A band saw's idler wheel is mounted on a steel slide, 130 mm wide, 25 mm thick and 200 mm long, that runs along the back of a 12 mm plate; a pair of identical guides, one at each long edge, must hold it there. From its working position the slide moves 17 mm one way and 15 mm the other, only when a blade is tensioned or changed. The blade's 9 kN acts 105 mm from the screw that pulls the slide, so the slide tries to tip off the plate with about 3.5 kN on each guide. Yearly need: 600.

The guide has to hold the slide sideways and also stop it from lifting, so I give it an L section. The body is 38 mm thick, and its lip reaches 12 mm under the slide's edge. Both running faces have 0.1 mm of clearance.

The lip is 12.9 mm thick. If 3.5 kN bears on half the slide's length, about 6 mm from the lip's root, the bending stress is only 8 MPa. That lets me use cast iron, which slides well on steel and needs only oil. I mill it from continuous-cast bar, which is sound and straight and needs no pattern.

At 230 mm long, the guide supports the slide over at least 195 of its 200 mm at either end of travel. Three 11 mm holes, 90 mm apart, take M10 screws into the plate, with the outer two near the ends, where tipping pulls hardest.

The part in OpenSCAD (millimetres):

```openscad
// Gib.

$fn = 96;

PLATE_Z = [-87, -75];
SLIDE_W = 130;
SLIDE_Z = -112;
GIB_Z = -125;
GIB_SCREWS = [for (x = [-90, 0, 90]) [x, SLIDE_W / 2 + 16]];

edge = SLIDE_W / 2;
eps = 0.01;

module gib() {
    difference() {
        rotate([90, 0, 90])
            linear_extrude(height = 2 * 115, center = true)
                polygon([
                    [edge - 12, GIB_Z],
                    [edge + 30, GIB_Z],
                    [edge + 30, PLATE_Z[0]],
                    [edge + 0.1, PLATE_Z[0]],
                    [edge + 0.1, SLIDE_Z - 0.1],
                    [edge - 12, SLIDE_Z - 0.1]
                ]);

        for (p = GIB_SCREWS)
            translate([p[0], p[1], GIB_Z - eps])
                cylinder(d = 11, h = PLATE_Z[0] - GIB_Z + 2 * eps);
    }
}

gib();
```
